- Holds the fixed half of a flooded thruster motor in the middle of its duct, with water flowing past.
- Datum: the duct's mouth, z aft along the axis.
- Motor tube: flange 41 mm across from z = -3 to 3, spigot 18 mm forward to z = -8. M3 threads in the flange on a 31 mm circle at 45°, 90°, 180°, 270° and 315°; an 8.5 mm cable hole at 0°, 14.5 mm off the axis. A nose cone 55 mm across butts on at z = -8.
- The propeller's 55 mm hub starts at z = 7 and turns.
- Duct: bore 93 mm, with four seats at 0°, 90°, 180° and 270°, each 10.4 wide and 14 long from the mouth, their floors 50.15 off the axis. A 3.3 mm hole through each at z = 7.
- Thrust 185 N forward, torque 2.5 N m at peak.
- River water and silt. 240 a year.

Thrust and torque both leave the motor through this piece, yet it must block little of the duct. A 55 mm hub on four thin struts does that. It is sintered in PA12, which doesn't corrode and allows screw bosses that point four ways.

Each strut is 4 mm thick across the flow and about 12 mm deep along it. It takes 185 / 4 = 46 N of thrust over 19 mm, or about 9 MPa. The peak torque puts 13 N sideways on each foot, for another 8 MPa. Together that is well under PA12's strength.

The feet drop into the duct's seats, so the screws don't carry the torque. Each has a 6.5 mm boss with a 2.3 mm pilot for a tapping screw.

The tube's spigot centres in an 18.2 mm bore through a 5 mm web. The hub's rim runs back past the flange to z = 6. The 1 mm gap left to the propeller keeps out weed stems and fine gravel, though not thin fishing line.

CAD program (FreeCAD, mm):

```python
"""Stator base."""

import math
import FreeCAD as App
import Part
from FreeCAD import Vector

PROP_D = 90
TIP_GAP = 1.5
HUB_D = 55
STRUTS = 4
FOOT_R = 50
FOOT_WIDE = 10
FOOT_LONG = 14
BASE_FRONT = -8
WEB_BACK = -3
BASE_BACK = 6
FLANGE_D, SPIGOT_D, FLANGE_PCD, LEAD_R, LEAD_HOLE = 41, 18, 31, 14.5, 8.5
TUBE_SCREW_ANGLES = (45, 180, 315)
CONE_SCREW_ANGLES = (90, 270)


def polar(r, degrees):
    a = math.radians(degrees)
    return r * math.cos(a), r * math.sin(a)


def disc(d, z0, z1, x=0, y=0):
    return Part.makeCylinder(d / 2, z1 - z0, Vector(x, y, z0))


def holes(places, d, z0, z1):
    return [disc(d, z0, z1, x, y) for x, y in places]


def circle(pcd, angles):
    return [polar(pcd / 2, a) for a in angles]


AFT = Vector(1, 0, 0)
DUCT_R = PROP_D / 2 + TIP_GAP
STRUT_ANGLES = [45 + 360 * k / STRUTS for k in range(STRUTS)]
TUBE_SCREWS, CONE_SCREWS = circle(FLANGE_PCD, TUBE_SCREW_ANGLES), circle(FLANGE_PCD, CONE_SCREW_ANGLES)


def pilot_hole(d, mouth, end):
    """A bore whose chamfered mouth clears a turned shoulder."""
    chamfer = Part.makeCone(d / 2, d / 2 + 0.6, 0.6, Vector(0, 0, mouth - 0.6))
    return disc(d, end, mouth).fuse(chamfer)


hub = HUB_D / 2
corners = [(hub - 2, BASE_FRONT), (DUCT_R - 2, 1), (DUCT_R, 1), (DUCT_R, FOOT_LONG - 1), (DUCT_R - 2, FOOT_LONG - 1), (hub + 2, BASE_BACK), (hub - 2, BASE_BACK)]
profile = Part.makePolygon([Vector(x, -2, z) for x, z in corners + corners[:1]])
strut = Part.Face(profile).extrude(Vector(0, 4, 0))
foot = Part.makeBox(FOOT_R - DUCT_R + 1, FOOT_WIDE, FOOT_LONG, Vector(DUCT_R - 1, -FOOT_WIDE / 2, 0))
post = Part.makeCylinder(6.5 / 2, 11, Vector(FOOT_R - 12, 0, FOOT_LONG / 2), AFT)
screw = Part.makeCylinder(2.3 / 2, 11, Vector(FOOT_R - 11, 0, FOOT_LONG / 2), AFT)
strut = strut.fuse([foot, post]).removeSplitter().cut(screw)

base = disc(HUB_D, BASE_FRONT, BASE_BACK)
base = base.fuse([strut.rotated(Vector(0, 0, 0), Vector(0, 0, 1), a - STRUT_ANGLES[0]) for a in STRUT_ANGLES]).removeSplitter()
base = base.cut(disc(FLANGE_D + 0.6, WEB_BACK, BASE_BACK))
base = base.cut(pilot_hole(SPIGOT_D + 0.2, WEB_BACK, BASE_FRONT))
base = base.cut(holes(TUBE_SCREWS + CONE_SCREWS, 3.4, BASE_FRONT, WEB_BACK))
base = base.cut(holes([(LEAD_R, 0)], LEAD_HOLE, BASE_FRONT, WEB_BACK))

result = base.removeSplitter()
Part.show(result)
```
